Design the sweeper's rear body panel. Heights are from the road and widths from the centre; depths count forward from the two frame ends on which it rests.

It continues the side skirts, which end 62 mm forward at about ±453 mm. M6 screws, each in a 9 mm bush, hold it at ±200 mm, 390 mm up; at 0 and ±268 mm, about 175 mm up; and at ±432 mm, 200 mm up. These last two sit 34 mm forward, square to the rounded corners at about 45°, in straps on the skirts.

It carries two 20 mm sensors (±130, 300 mm up), a 14 mm camera (0, 390) and two lamps with 14 mm stems (±240, 335). Keep it at least 110 mm off the road. A lifting carriage comes down to 516 mm over the middle 630 mm, and the rubber safety edge along each of its sides to 504 mm, out to ±331 mm; leave at least 30 mm there for fingers.

Sun, frost, 30 K of warming either way and careless feet. 100 a year.

This is a large curved skin with no load of its own. At 100 a year I vacuum-form it from ABS over one single-sided mould, with a 3 mm wall, then trim and paint it. A closed injection mould of this size would hardly be used.

It is trimmed at 125 mm above the road and 503 mm at the top, with a 2 mm gap to the skirts. Over the middle 720 mm the top edge drops to 472 mm, which leaves 44 mm under the lowered carriage and 32 mm under its safety edges, at 504 mm. An edge level with the deck just ahead, at 476 mm, would leave only 28 mm there, 2 mm too little for fingers. The other 2 mm are for the bushes: if the panel sits 1.5 mm high on them, 30.5 mm remain.

The deck itself lies under the same safety edges, and leaves a finger only 28 mm. No cut in this panel cures that, so I ask the carriage's designer to set it to stop 3 mm higher. Its safety edges then stay at 507 mm, 31 mm above the deck and 35 mm above this panel, and it still sinks 17 mm clear of the litter box once that stands on its castors.

ABS grows about 0.09 mm per metre and kelvin. At the outermost screws, 432 mm from the centre, 30 K moves it 1.2 mm. The seven fixing holes are therefore 12 mm round 9 mm bushes, free to shift 1.5 mm each way.

The holes for sensors, camera and lamps are cut in the same trimming step.

The part in CadQuery (millimetres):

```python
"""Tail. The finished part has x to the vehicle's right, y up from the road and z rearward, with the frame ends at z = 1702.
Nets and points of three coordinates have x to the left, y rearward and z up."""

import math
import cadquery as cq

HALF_W = 465
DECK_Z = 503
WALL = 3
SHUT_GAP = 2
PANEL_HOLE = 12
TAIL_SPLIT_Y = 1640
TAIL_SILL_Z = 125
SKIRT_PLAN = [  # control points round the lower body: x, y, share of the nose's setback, share of the deck's shoulder
    (0, -380, 1, 0), (110, -378, 1, 0), (215, -364, 1, 0), (318, -332, 1.2, 0), (402, -240, 1, 0), (448, -95, 0.3, 0),
    *[(HALF_W, y, 0, 0) for y in (30, 150, 350, 520, 640, 720)], *[(HALF_W, y, 0, 1) for y in (820, 1000, 1250, 1460, 1560, 1640)],
    *[(x, 1705, 0, 1) for x in (400, 300, 150, 0)]]
SKIRT_LEVELS = [  # z, setback of the nose, shoulder, tuck under the sill
    (40, 46, 0, 22), (160, 44, 0, 0), (280, 38, 0, 0), (360, 30, 0, 0), (420, 21, 0, 0), (470, 11, 0, 0),
    (520, 0, 22, 0), (580, -12, 75, 0), *[(z, -20, 80, 0) for z in (660, 760, 880, 1010, 1150, 1290)]]
SKIRT_NET = [[(x - (shoulder * rear + tuck) * x / HALF_W * (y < 1700 or x >= 400), y + back * nose - (shoulder + tuck) * (y > 1700), z)
              for x, y, nose, rear in SKIRT_PLAN] for z, back, shoulder, tuck in SKIRT_LEVELS]
REAR_VIEW = cq.Plane((0, 0, 0), (-1, 0, 0), (0, 1, 0))
TAIL_NET = [row[::-1] for row in SKIRT_NET[::-1]]
TAIL_ROWS, TAIL_COLUMNS = (6.3, 13), (-4.4, 4.4)
RAIL_X = 200
RAIL_H = 60
RAIL_Z = 360
RAIL_TOP = RAIL_Z + RAIL_H
TAIL_SCREWS = [(x, RAIL_Z + RAIL_H / 2) for x in (-RAIL_X, RAIL_X)]
TAIL_BAR_AT = (0, 1705, 175)
TAIL_BAR_SCREWS = [(x, 0) for x in (-268, 0, 268)]
TAIL_CORNER = (432, 1668, 200)  # each corner is screwed to a strap on the skirt
TAIL_SONARS, TAIL_CAMERA, TAIL_LAMPS = [(-130, 300), (130, 300)], (0, 390), [(-240, 335), (240, 335)]
DECK_POST, DECK_T = 54, 2  # the deck's top lies at 476
DECK_UNDER = RAIL_TOP + DECK_POST
FINGER_DIP = 4  # from the deck's top down to the panel's lowered top edge, 32 under the carriage's safety edges


def holes(d, at):
    return cq.Workplane("XY", origin=(0, 0, TAIL_SPLIT_Y)).pushPoints(at).circle(d / 2).extrude(160)


def block(x0, x1, y0, y1, z0, z1):
    return cq.Workplane("XY").box(x1 - x0, y1 - y0, z1 - z0, centered=False).translate((x0, y0, z0))


def both_sides(*half):
    """Corners of a sketch that is symmetric about its upright axis."""
    return [*half, *[(-c[0], *c[1:]) for c in half[::-1]]]


def blend(points, t):
    """The point at t on the uniform cubic B-spline over these control points."""
    i = min(max(int(t), 0), len(points) - 2)
    f, b, c = t - i, points[i], points[i + 1]
    a = points[i - 1] if i else [2 * p - q for p, q in zip(b, c)]
    d = points[i + 2] if i + 2 < len(points) else [2 * q - p for p, q in zip(b, c)]
    return [((1 - f) ** 3 * p + (3 * f ** 3 - 6 * f * f + 4) * q + (3 * f * (1 + f - f * f) + 1) * r + f ** 3 * s) / 6 for p, q, r, s in zip(a, b, c, d)]


def rib(net, u):
    half = [blend(column, u) for column in zip(*net)]
    return [(-x, y, z) for x, y, z in half[:0:-1]] + half


def across(net, u, columns):
    """Points and outward normals along one rib of a net."""
    here, ahead, mid = rib(net, u), rib(net, u + 0.001), len(net[0]) - 1
    for v in columns:
        p = cq.Vector(*blend(here, mid + v))
        along = cq.Vector(*blend(here, mid + v + 0.001)) - cq.Vector(*blend(here, mid + v - 0.001))
        yield p, along.cross(cq.Vector(*blend(ahead, mid + v)) - p).normalized()


def stations(start, end):
    count = max(round(3 * (end - start)), 5)
    return [start + (end - start) * k / count for k in range(count + 1)]


def surface(net, rows, columns, plane, depth):
    """The loft through the net's ribs, depth under the outside, in the plane's coordinates."""
    ribs = [[plane.toLocalCoords(p - n * depth) for p, n in across(net, u, stations(*columns))] for u in stations(*rows)]
    wires = [cq.Wire.assembleEdges([cq.Edge.makeSpline(r, parameters=list(range(len(r))))]) for r in ribs]
    return next(f for f in cq.Solid.makeLoft(wires).Faces() if f.geomType() == "BSPLINE")


def slab(blank, net, rows, columns, plane, outer=0, inner=WALL):
    """The thin piece of a blank that lies between two depths under the outside."""
    pieces = blank.val().split(*[surface(net, rows, columns, plane, depth) for depth in (outer, inner)])
    return min(pieces.Solids(), key=lambda s: s.Volume())


def seat(net, near, plane):
    """The tangent plane of the outside nearest a point: z outward, x level."""
    u, v, span = (len(net) - 1) / 2, 0, max(len(net), len(net[0])) - 1
    for _ in range(6):
        us = [a for a in (u + span * k / 16 for k in range(-16, 17)) if 0 <= a <= len(net) - 1]
        vs = [b for b in (v + span * k / 16 for k in range(-16, 17)) if abs(b) <= len(net[0]) - 1]
        ribs = {a: rib(net, a) for a in us}
        u, v = min(((a, b) for a in us for b in vs), key=lambda c: math.dist(blend(ribs[c[0]], len(net[0]) - 1 + c[1]), near))
        span /= 5
    p, n = next(across(net, u, [v]))
    level = cq.Vector(0, 0, 1).cross(n)
    return cq.Plane(plane.toLocalCoords(p), plane.toLocalCoords(level), plane.toLocalCoords(n))


def pierce(d, near, at=((0, 0),)):
    """Holes square to a panel."""
    return cq.Workplane(seat(TAIL_NET, near, REAR_VIEW)).workplane(offset=-12).pushPoints(list(at)).circle(d / 2).extrude(20)


blank = block(-500, 500, TAIL_SILL_Z, DECK_Z, TAIL_SPLIT_Y + SHUT_GAP, 1800)

# a finger's room under the cradle
finger_room = block(-360, 360, DECK_UNDER + DECK_T - FINGER_DIP, DECK_Z + 30, TAIL_SPLIT_Y, 1800).edges("|Z").fillet(20)

tail = (
    cq.Workplane(obj=slab(blank, TAIL_NET, TAIL_ROWS, TAIL_COLUMNS, REAR_VIEW))
    .cut(finger_room)
    .cut(holes(PANEL_HOLE, TAIL_SCREWS))
    .cut(pierce(PANEL_HOLE, TAIL_BAR_AT, TAIL_BAR_SCREWS))
)
for near in both_sides(TAIL_CORNER):
    tail = tail.cut(pierce(PANEL_HOLE, near))

result = tail.cut(holes(20, TAIL_SONARS)).cut(holes(14, [TAIL_CAMERA, *TAIL_LAMPS]))
```
